Closes a servo motor's rear and houses its encoder. Heights run rearward from the housing joint; angles start at the connector side. 20,000 a year.

- Housing bore 79 mm, O-ring sealed; on a 94 mm circle, four M3 screws at 60° and every 90° on, entering 6.1, and a 3 mm dowel at 30°
- Bearing 35 × 11 from −4.5, sliding, 260 N radial; 2 mm behind it for a 100 N spring; O-ring against creep
- Encoder 50 mm across; M3 screws at height 14, radius 30, ±90°; M4 earth screw at 125°
- Sockets through the front wall, radius 28.2: 14.6 × 7.2 at 180°, 9.6 square at 225°
- Two 25.7 mm connector flanges 44 mm from the axis, 19 either side, at height 16.2; M3 screws 19.8 apart; plugs of up to 12.4 × 5 pass each
- Cover: 73 mm pilot at height 32; M3 screws at 45° and every 90° on, radius 41

So many posts, holes and pockets in one part call for a die casting, in A380. The die opens along the axis, and one slide forms the connector side.

A 3 mm web separates winding from encoder. It carries a 43 mm hub for the bearing, whose seat is turned to 35.01 mm so that the ring can slide, with a groove for the creep O-ring. The seat's floor, at 8.5, leaves the spring its 2 mm. Behind the web a 72 mm chamber gives the encoder 10 to 11 mm all round for leads.

Three 8 mm posts end at height 14. The slide forms two slots of 17 × 11.4 mm, which pass the plugs, and starts the eight connector screw holes. Further cored holes lighten the thick lobes and pad.

Spigot, bearing seat, cover bore and joint faces are turned. The tie screws get 7.1 mm of full thread, 1 mm beyond their tips. Cover and connector screws roll their own.

CAD program (build123d, mm):

```python
"""Rear shield."""

import math
from build123d import *

STOCK = 0.5  # on the machined faces of die castings
LEAD_IN, PIN_DRAFT = 0.5, 3.5
PITCH, TAP_LEAD = {3: 0.5, 4: 0.7, 5: 0.8}, 3  # coarse threads; pitches at a tap's tip that cut no full thread
SPARE_THREAD, COUNTERSINK = 1, 0.3  # full thread beyond a screw's tip; lead-in of tapped and reamed holes
PIN_D, PIN_FIT = 3, 0.02  # ISO 2338 pins, pressed into reamed holes
FLANGE_T = 9.9
BOLT_CIRCLE = 100
TIE_CIRCLE = 94
TIE_ANGLE = 60
TIE_L = 107
NOTCH_DEPTH = 6
DOWEL_ANGLE = 30
DOWEL_IN = 5
CAST_WALL = 3
CORE_DRAFT = 2.5
REAR_OD = 35
REAR_W = 11
REAR_Z = 102.4
REAR_SEAT_D = REAR_OD + 0.01
CREEP_GLAND = 1.3
SPRING_ROOM = 2
HOUSING, HOUSING_L, ARM, TUBE_D = 88, 97, 56, 84
SPIGOT_D = 79
SPIGOT_L = 5
SPIGOT_PLAY = 0.04
GLAND_W = 2
GLAND_DEPTH = 1.15
GLAND_AT = 1.5
HOUSING_END = FLANGE_T + HOUSING_L
SHIELD_L, SHIELD_DRAFT, LOBE_DRAFT, LOBE_SHORT, PAD_HALF = 32, 2.5, 5, 18, 35
CHAMBER_D, COVER_BORE, COVER_BORE_L, WEB_T = 72.2, 73, 5.5, 3
HUB_D, HUB_HOLE, HUB_FLOOR = 43, 24, 3
WINDOW_PLAY, WINDOW_R, WINDOW_DRAFT = 0.5, 1.8, 3  # round the stator's two sockets
WIRE_SLOT_L, WIRE_SLOT_W, WIRE_SLOT_DEPTH = 17, 11.4, 24
FRONT_CORES = [(4.5, 13, 42.8, (64.2, 154.2, 244.2)), (3.4, 10, 42.1, (-40, 40, 76, 106, 163, 197, 256, 286)), (3.6, 7, 42.3, (-27, 27))]
BACK_CORES = [(5, 16.5, 42, (66, 156, 246)), (4.2, 7, 42.3, (-29.5, 29.5))]
POST_AT, POST_D, POST_TOP, EARTH_ANGLE = 30, 8, 14, 125
COVER_SCREW_AT, COVER_BOSS_D = 41, 8
SCREW_HOLE, SCREW_HOLE_DRAFT, COVER_HOLE_L = 2.9, 1.2, 8  # cored, for thread-rolling screws
PAD_CORE, PAD_CORE_L, PAD_HOLE, PAD_HOLE_L = 2.6, 7, 2.75, 7.5  # cored, then drilled to DIN 7500-2
SEAT_FLOOR = REAR_Z + REAR_W + SPRING_ROOM - HOUSING_END
HUB_NOSE = REAR_Z - HOUSING_END
CREEP_Z = HUB_NOSE + REAR_W / 2
TIE_THREAD = NOTCH_DEPTH + TIE_L - HOUSING_END + SPARE_THREAD
PLATE_THREAD, EARTH_THREAD = 6.5, 7.5  # full thread
SHEET = 0.35
SHEETS = 148
STACK_Z = 35
SADDLE_H = 3.5
COIL_HEAD = 4
SWITCH_ANGLE = 225
HOLDER_W = 9.3
HOLDER_DRAFT = 0.6
POWER_PLUG = (12.4, 5, 13)
SWITCH_PLUG = (5, 5, 10)
SOCKET_AT = 28.2
SOCKET_ANGLE = 180
SOCKET_WALL = 1.1
SOCKET_TOP = 110.4
STACK_L = SHEET * SHEETS
STACK_END = STACK_Z + STACK_L
HOLDER_Z = STACK_END + SADDLE_H + COIL_HEAD
CONNECTOR_Y, CONNECTOR_Z = 19, 16.2
BASE_HOLES = 19.8
BOTTOM = (Align.CENTER, Align.CENTER, Align.MIN)


def tan(degrees):
    return math.tan(math.radians(degrees))


def polar(radius, degrees):
    return radius * math.cos(math.radians(degrees)), radius * math.sin(math.radians(degrees))


def outline(corners, plane=Plane.XY):
    """A sketch through corners (u, v) or (u, v, corner radius)."""
    with BuildSketch(plane) as sketch:
        Polygon(*[c[:2] for c in corners], align=None)
        for u, v, radius in (c for c in corners if len(c) == 3):
            fillet(sketch.vertices().sort_by_distance((u, v, 0))[0], radius)
    return sketch.sketch


def section(corners):
    """A half section (radius, z) to revolve about Z."""
    return outline(corners, Plane.XZ)


def ring(inner_d, outer_d, z0, z1):
    return section([(inner_d / 2, z0), (outer_d / 2, z0), (outer_d / 2, z1), (inner_d / 2, z1)])


def spigot(d, root, way):
    """The turned outline of a spigot with its O-ring groove, from its root to its tip."""
    r = (d - SPIGOT_PLAY) / 2
    steps = [(r, 0), (r, GLAND_AT), (d / 2 - GLAND_DEPTH, GLAND_AT), (d / 2 - GLAND_DEPTH, GLAND_AT + GLAND_W), (r, GLAND_AT + GLAND_W),
             (r, SPIGOT_L - LEAD_IN), (r - LEAD_IN, SPIGOT_L)]
    return [(radius, root + way * z) for radius, z in steps]


def tap_drill(d):
    return {3: 2.5, 4: 3.3, 5: 4.2}[d]


def tapped_depth(d, thread):
    """How far the tap's tip goes for that length of full thread."""
    return thread + TAP_LEAD * PITCH[d]


def drilled_depth(d, thread):
    """Depth of the tap drill's full diameter."""
    return tapped_depth(d, thread) + 1.6 * PITCH[d]


def blind_hole(steps, countersink=0):
    """A hole from z = 0 down through steps (diameter, depth), with its drill point."""
    mouth, (d, depth) = steps[0][0] / 2, steps[-1]
    tops = [countersink, *(z for _, z in steps)]
    wall = [(d / 2, -z) for (d, bottom), top in zip(steps, tops) for z in (top, bottom)]
    with BuildPart() as hole:
        revolve(section([(0, 0), *([(mouth + countersink, 0)] if countersink else []), *wall, (0, -depth - d / 2 / tan(70))]), Axis.Z)
    return hole.part


def tapped_hole(d, thread, countersink=0):
    return blind_hole([(d, tapped_depth(d, thread)), (tap_drill(d), drilled_depth(d, thread))], countersink)


DOWEL_AT = polar(TIE_CIRCLE / 2, DOWEL_ANGLE)
REAMED_D, REAM_DRILL, REAM_RUN = PIN_D - PIN_FIT, 2.8, 0.8


def dowel_hole():
    return blind_hole([(REAMED_D, DOWEL_IN), (REAM_DRILL, DOWEL_IN + REAM_RUN)], COUNTERSINK)


def core_pins(d, depth, radius, angles, z, way):
    """Tapered pins of a die, standing on the plane at z and pointing up or down."""
    with BuildPart() as pins:
        with BuildSketch(Plane.XY.offset(z)), Locations(*[polar(radius, angle) for angle in angles]):
            Circle(d / 2)
        extrude(amount=way * depth, taper=PIN_DRAFT)
    return pins.part


def shield_chamber():
    """The encoder's room, as the die's core forms it."""
    floor, end = WEB_T - STOCK, SHIELD_L + STOCK
    with BuildPart() as chamber:
        revolve(section([(0, floor), (CHAMBER_D / 2 - (end - floor) * tan(2), floor, 1.5), (CHAMBER_D / 2, end), (0, end)]), Axis.Z)
    return chamber.part


POWER_SOCKET, SWITCH_SOCKET = (Rot(Z=angle) * Pos(X=SOCKET_AT) * Rot(Z=90) for angle in (SOCKET_ANGLE, SWITCH_ANGLE))
POWER_SOCKET_SIZE, SWITCH_SOCKET_SIZE = ([side + 2 * SOCKET_WALL for side in plug[:2]] for plug in (POWER_PLUG, SWITCH_PLUG))
HOLDER_L = SOCKET_TOP - HOLDER_Z
HOLDER_TOP_W = HOLDER_W + 2 * HOLDER_L * tan(HOLDER_DRAFT)


def socket_window(width, thick):
    """The way through the rear shield's web for one of the stator's sockets."""
    with BuildPart() as window:
        with BuildSketch(Plane.XY.offset(-STOCK)):
            RectangleRounded(width + 2 * WINDOW_PLAY, thick + 2 * WINDOW_PLAY, WINDOW_R)
        extrude(amount=2 * WEB_T, taper=-WINDOW_DRAFT)
    return window.part


def rear_shield_casting():
    parting, end, floor = -STOCK, SHIELD_L + STOCK, WEB_T - STOCK
    tip, nose, hub, seat = -SPIGOT_L - STOCK, HUB_NOSE - STOCK, HUB_D / 2, REAR_OD / 2 - 0.3
    length, less, side = end - parting, (end - parting) * tan(SHIELD_DRAFT), (end - parting) * tan(LOBE_DRAFT)
    with BuildPart() as lobe:
        loft([outline([(ARM / 2 - s, 20), (ARM / 2 - s, HOUSING / 2 - t, 2), (s - LOBE_SHORT, HOUSING / 2 - t, 2), (s - LOBE_SHORT, 20)], Plane.XY.offset(z))
              for z, t, s in ((parting, 0, 0), (end, less, side))], ruled=True)
    with BuildPart() as post:
        with BuildSketch(Plane.XY.offset(floor - 0.5)):
            with Locations((POST_AT, 0)):
                Circle(POST_D / 2 + 0.5)
                Rectangle(POST_D - 1, CAST_WALL + 2, align=(Align.MIN, Align.CENTER))
        extrude(amount=POST_TOP + STOCK - floor + 0.5, taper=CORE_DRAFT)
    with BuildPart() as casting:
        with Locations((0, 0, parting)):
            Cone(TUBE_D / 2, TUBE_D / 2 - less, length, align=BOTTOM)
            with PolarLocations(COVER_SCREW_AT, 2, 135, 180):
                Cone(COVER_BOSS_D / 2 + 0.6, COVER_BOSS_D / 2 - 0.3, length, align=BOTTOM)
        with PolarLocations(0, 3, 0, 270):
            add(lobe.part)
        extrude(outline([(-PAD_HALF, parting), (PAD_HALF, parting), (PAD_HALF - less, end), (less - PAD_HALF, end)], Plane.YZ), HOUSING / 2 + STOCK, dir=(1, 0, 0))
        # Encoder chamber, spigot, bearing hub, posts and ways for sockets and leads
        add(shield_chamber(), mode=Mode.SUBTRACT)
        revolve(section([(SPIGOT_D / 2 - 4, parting), (SPIGOT_D / 2 - 3.6, tip), (SPIGOT_D / 2 + 0.4, tip), (SPIGOT_D / 2 + 0.6, parting)]), Axis.Z)
        revolve(section([(0, nose), (hub - 0.3, nose), (hub, parting), (hub, floor), (hub - 0.5, SEAT_FLOOR + HUB_FLOOR, 1.5), (0, SEAT_FLOOR + HUB_FLOOR)]), Axis.Z)
        revolve(section([(0, nose), (seat, nose), (seat - 0.45, SEAT_FLOOR - STOCK), (HUB_HOLE / 2 + 0.3, SEAT_FLOOR - STOCK), (HUB_HOLE / 2, SEAT_FLOOR + HUB_FLOOR), (0, SEAT_FLOOR + HUB_FLOOR)]),
                Axis.Z, mode=Mode.SUBTRACT)
        with Locations(*[Rot(Z=angle) for angle in (90, -90, EARTH_ANGLE)]):
            add(post.part)
        for place, size in ((POWER_SOCKET, POWER_SOCKET_SIZE), (SWITCH_SOCKET, (HOLDER_TOP_W, HOLDER_TOP_W))):
            with Locations(place):
                add(socket_window(*size), mode=Mode.SUBTRACT)
        add(slide_cores(), mode=Mode.SUBTRACT)
        # Cored holes that lighten the lobes and the pad, and those for the cover's screws
        for cores in FRONT_CORES:
            add(core_pins(*cores, parting, 1), mode=Mode.SUBTRACT)
        for cores in BACK_CORES:
            add(core_pins(*cores, end, -1), mode=Mode.SUBTRACT)
        with BuildSketch(Plane.XY.offset(end)), PolarLocations(COVER_SCREW_AT, 4, 45):
            Circle(SCREW_HOLE / 2)
        extrude(amount=-COVER_HOLE_L - STOCK, taper=SCREW_HOLE_DRAFT, mode=Mode.SUBTRACT)
    return casting.part


PAD_SCREWS = [(side * CONNECTOR_Y + dy, CONNECTOR_Z + dz) for side in (-1, 1) for dy in (-BASE_HOLES / 2, BASE_HOLES / 2) for dz in (-BASE_HOLES / 2, BASE_HOLES / 2)]


def slide_cores():
    """What the die's slide forms in the connector pad: two slots that the leads' plugs pass, and the leads of the screws' holes."""
    pad = Plane.YZ.offset(HOUSING / 2 + STOCK)
    with BuildPart() as cores:
        with BuildSketch(pad), Locations(*[(side * CONNECTOR_Y, CONNECTOR_Z) for side in (-1, 1)]):
            SlotOverall(WIRE_SLOT_L, WIRE_SLOT_W)
        extrude(amount=-WIRE_SLOT_DEPTH, taper=CORE_DRAFT)
        with BuildSketch(pad), Locations(*PAD_SCREWS):
            Circle(PAD_CORE / 2)
        extrude(amount=-PAD_CORE_L, taper=SCREW_HOLE_DRAFT)
    return cores.part


far, seat, bore = BOLT_CIRCLE, REAR_SEAT_D / 2, COVER_BORE / 2
with BuildPart() as shield:
    add(rear_shield_casting())
    # Front face, spigot and bearing seat
    revolve(section([(far, 0), *spigot(SPIGOT_D, 0, -1), (HUB_D / 2 + 5, -SPIGOT_L), (HUB_D / 2 + 5, -SPIGOT_L - 1), (far, -SPIGOT_L - 1)]), Axis.Z, mode=Mode.SUBTRACT)
    revolve(section([(0, HUB_NOSE - 1), (HUB_D / 2 + 1, HUB_NOSE - 1), (HUB_D / 2 + 1, HUB_NOSE), (seat + LEAD_IN, HUB_NOSE), (seat, HUB_NOSE + LEAD_IN), (seat, SEAT_FLOOR), (0, SEAT_FLOOR)]),
            Axis.Z, mode=Mode.SUBTRACT)
    revolve(ring(REAR_OD - 1, REAR_SEAT_D + 2 * CREEP_GLAND, CREEP_Z - GLAND_W / 2, CREEP_Z + GLAND_W / 2), Axis.Z, mode=Mode.SUBTRACT)
    # Back face and the cover's bore
    revolve(section([(0, SHIELD_L - COVER_BORE_L), (bore, SHIELD_L - COVER_BORE_L), (bore, SHIELD_L - LEAD_IN), (bore + LEAD_IN, SHIELD_L), (far, SHIELD_L), (far, SHIELD_L + 1), (0, SHIELD_L + 1)]),
            Axis.Z, mode=Mode.SUBTRACT)
    split(bisect_by=Plane.YZ.offset(HOUSING / 2), keep=Keep.BOTTOM)
    # Spot faces and holes
    with Locations(*[(*polar(POST_AT - 0.5, angle), POST_TOP) for angle in (90, -90, EARTH_ANGLE)]):
        Cylinder(5, 1, align=BOTTOM, mode=Mode.SUBTRACT)
    with Locations((0, 0, POST_TOP)), PolarLocations(POST_AT, 2, 90):
        add(tapped_hole(3, PLATE_THREAD), mode=Mode.SUBTRACT)
    with Locations((*polar(POST_AT, EARTH_ANGLE), POST_TOP)):
        add(tapped_hole(4, EARTH_THREAD), mode=Mode.SUBTRACT)
    with PolarLocations(TIE_CIRCLE / 2, 4, TIE_ANGLE):
        add(tapped_hole(3, TIE_THREAD, COUNTERSINK), rotation=(180, 0, 0), mode=Mode.SUBTRACT)
    with Locations(DOWEL_AT):
        add(dowel_hole(), rotation=(180, 0, 0), mode=Mode.SUBTRACT)
    with Locations(*[Pos(HOUSING / 2, y, z) * Rot(Y=90) for y, z in PAD_SCREWS]):
        add(blind_hole([(PAD_HOLE, PAD_HOLE_L)]), mode=Mode.SUBTRACT)

result = shield.part
```
